- Job: keep dropped screws off a slide's drive and guides while the carriage moves beneath and its two arms pass outside.
- Datum, in mm: x from the unit's front, y from the centre, z from the bed.
- Supports: flat block tops at z 46, with M2.5 threads at x 9.5 and x 249, y ±15.2. Nothing between them.
- Ends: front plate at x 4.5; at x 254 a second cover continues with the same outline.
- Carriage: top z 44 out to y ±31, then grooves with their floor at z 39.3 out to the arms at y ±35.5. The drive nut's flange reaches z 45 within y ±13.3.
- Tooling plates lie across the arms at z 49.5.
- Base: side walls with inner faces at y ±38.2 and tops at z 30. The guide blocks run between them, out to y ±37.
- A label, 86 × 36, goes on top.
- Taken off for greasing. Indoors, 400 a year.

The outline is constant and the second cover shares it, so one extrusion die serves both. The material is 6063-T6, sawn, milled to length, drilled and anodised. At 249.2 mm long it leaves 0.15 mm at each end.

The height is tight: supports at z 46, tooling at 49.5. I put the crown at 48.3, which gives 2.3 mm of metal in the middle and 1.2 mm of air above. The flat underside, 44 mm wide, rests on both blocks and clears the nut's flange by 1 mm.

At the sides, lips 1.4 mm thick turn down to z 40.4. They hang 3.6 mm below the carriage's top and stay 1.1 mm off the groove floor, so a screw that lands on the carriage can't pass under them. Over the lips the cover is 67.4 mm wide, 1.8 mm from each arm.

Ahead of and behind the carriage the cover misses part of its job. Seen from above, a slot 4.5 mm wide stays open between each lip and the base's wall, and a small screw can drop in beside the rail and jam a guide block. No lip can close the slot, because the carriage's arms pass through it. I've therefore asked the label's designer for a warning within its 86 × 36: switch off before work above the unit, and clear both slots before the carriage moves again. That doesn't help against a screw that shakes loose above while the carriage runs; this risk stays. No fixed cover can remove it while the arms pass outside, so the lead engineer has to choose: accept it, or go over to a closed unit with sealing strips and another carriage.

Four countersunk M2.5 screws sit below the crown, clear of the tooling. With the tooling plate off, they are all that has to come out for greasing.

CAD program (CadQuery, mm):

```python
"""Main cover. Here x runs from the front plate's inner face, 4.5 behind the unit's front; y and z are the unit's."""

import math
import cadquery as cq

SUNK_HEAD = {2: 3.8, 2.5: 4.7}  # DIN 7991
PLATE_T = 4.5  # the front plate's inner face, from the unit's front
COVER_HALF = 33.7
CROWN_Z = 48.3
CROWN_EDGE = (24.6, 47.7)
EAVE_START, EAVE_Z, EAVE_R = (25.4, 47.2), 46.4, 1.5
LIP_Z, COVER_WALL = 40.4, 1.4
ROOF_Z, ROOF_HALF = 46, 22  # flat underside
SEAM_X = 254
COVER_GAP = 0.15  # at each milled end
COVER_SCREW_Y = 15.2
FRONT_COVER_X = 9.5
MAIN_COVER_X = 249
COVER_HOLE, COVER_SINK_Z = 2.9, 47.7  # where the cone is as wide as the head


def corners(*points):
    """A filter for the lengthwise edges at these (y, z), on either side."""
    return lambda e: any(math.dist((abs(e.Center().y), e.Center().z), p) < 0.01 for p in points)


start = PLATE_T
end = SEAM_X
screws = (FRONT_COVER_X, MAIN_COVER_X)

# the half outline runs from the middle to the side and back up to the crown
inside = COVER_HALF - COVER_WALL
half = [
    (ROOF_HALF, ROOF_Z),
    (inside, EAVE_Z - COVER_WALL),
    (inside, LIP_Z),
    (COVER_HALF, LIP_Z),
    (COVER_HALF, EAVE_Z),
    EAVE_START,
    CROWN_EDGE,
]
lid = (
    cq.Workplane("YZ", origin=(COVER_GAP, 0, 0))
    .polyline([(-y, z) for y, z in reversed(half)] + half)
    .threePointArc((0, CROWN_Z), (-CROWN_EDGE[0], CROWN_EDGE[1]))
    .close()
    .extrude(end - start - 2 * COVER_GAP)
)
lid = lid.edges("|X").filter(corners((COVER_HALF, EAVE_Z))).fillet(EAVE_R)
lid = (
    lid.edges("|X")
    .filter(corners((inside, EAVE_Z - COVER_WALL), (inside, LIP_Z), (COVER_HALF, LIP_Z)))
    .fillet(0.5)
)

r, head = COVER_HOLE / 2, SUNK_HEAD[2.5] / 2
screw_hole = (
    cq.Workplane("XZ")
    .polyline([(0, 1), (0, -3), (r, -3), (r, r - head), (head + 1, 1)])
    .close()
    .revolve(360, (0, 0, 0), (0, 1, 0))
)
for x in screws:
    for side in (-1, 1):
        lid = lid.cut(screw_hole.translate((x - start, side * COVER_SCREW_Y, COVER_SINK_Z)))

result = lid
```
